A camera head tilts between two uprights. On one side, a fixed axle must carry the head's bearing and hold the servo's horn still, so that the servo turns the head around it. We build 30 a year.

Origin: the upright's face, on the tilt axis.
- Upright: an 8 mm hole through a 1.8 mm wall into a closed cavity; two M2 screws come through it at 10 mm either side of the axis.
- Bearing: bore 12, 4 mm wide, inner ring 14.2 mm outside. It begins 3.2 mm from the face; its outer ring and 19.5 mm flange turn.
- Horn: flat face 7.4 mm out, a 4.4 mm centring recess, free for 0.9 mm down to the head of the horn's own screw, four M2 threads on an 8 mm circle.

The servo stalls at 1 N m, and no play is allowed between horn and upright. The bearing is sealed.

No play means that every diameter must share one axis, so spigot, journal, flange and pilot are turned in a single chucking from 6061-T6. The bearing's ring is loose on the axle and the drag of its seals can turn it there, but only slowly and under part of the head's weight, so aluminium is hard enough.

From the upright outward:
- a 7.96 mm pilot, 1.8 mm long, fills the wall's hole;
- a flange 25 x 2.5 mm carries two M2 threads 20 mm apart, each taking 50 N at stall;
- a 13.8 mm shoulder touches only the bearing's inner ring;
- an 11.98 mm journal, 4.2 mm long, leaves the ring 0.2 mm of float before the horn;
- a 4.38 mm spigot centres the horn.

Four M2 screws clamp the horn and carry 1000/(4 x 4) = 63 N each at stall. They go in from the upright's side before the axle is mounted. Their heads sink into 4.4 mm counterbores that cut into the pilot; the four arcs left still centre it.

The model, in CadQuery:

```python
"""Stub axle. Piloted in its upright, whose face is z = 0; outward from the upright is -z. Four screws clamp it to the servo's horn, with the bearing's inner ring shut in between"""

from math import sqrt
import cadquery as cq

LEAD_IN = 0.4
PROFILE_W = 20
CORE_AT = 10
SLOT_LIP = 1.8
POST_X = 62
POST_IN = POST_X - PROFILE_W / 2
STUB_D, STUB_T, STUB_PILOT_D, STUB_SHOULDER_D, STUB_SPIGOT_L, STUB_PLAY, STUB_FLOAT = 25, 2.5, 8, 13.8, 0.8, 0.02, 0.2
STUB_HOLE_D, STUB_COUNTERBORE = 2.2, (4.4, 2)
HORN_PCD = 8
HORN_RECESS_D = 4.4
HORN_BEARING_BORE = 12
HORN_BEARING_W = 4
HORN_FLANGE = 0.8
HEAD_W = 96
HORN_BOSS_H = HORN_BEARING_W - HORN_FLANGE
HORN_X = HEAD_W / 2 - HORN_BOSS_H - STUB_FLOAT  # the horn's face
STUB_L = POST_IN - HORN_X


def stub_face():
    """From the spigot's end along the journal out to the flange's rim, as radius and z."""
    spigot, r, shoulder = (HORN_RECESS_D - STUB_PLAY) / 2, (HORN_BEARING_BORE - STUB_PLAY) / 2, STUB_SHOULDER_D / 2
    tip, z, bevel = -STUB_L - STUB_SPIGOT_L, HEAD_W / 2 + HORN_FLANGE - POST_IN, 0.3
    return [(spigot - bevel, tip), (spigot, tip + bevel), (spigot, -STUB_L), (r - bevel, -STUB_L), (r, bevel - STUB_L), (r, z), (shoulder, z), (shoulder, -STUB_T), (STUB_D / 2, -STUB_T)]


pilot, (recess_d, recess) = STUB_PILOT_D / 2 - STUB_PLAY, STUB_COUNTERBORE
result = (
    cq.Workplane("XZ")
    .polyline([(0, -STUB_L - STUB_SPIGOT_L), *stub_face(), (STUB_D / 2, 0), (pilot, 0), (pilot, SLOT_LIP - LEAD_IN), (pilot - LEAD_IN, SLOT_LIP), (0, SLOT_LIP)])
    .close()
    .revolve(360, (0, 0, 0), (0, 1, 0))
    .copyWorkplane(cq.Workplane("XY", origin=(0, 0, SLOT_LIP)))
    .rarray(HORN_PCD / sqrt(2), HORN_PCD / sqrt(2), 2, 2)
    .cboreHole(STUB_HOLE_D, recess_d, SLOT_LIP + recess)
    .copyWorkplane(cq.Workplane("XY"))
    .pushPoints([(-CORE_AT, 0), (CORE_AT, 0)])
    .circle(1)
    .cutBlind(-STUB_T)
)
```
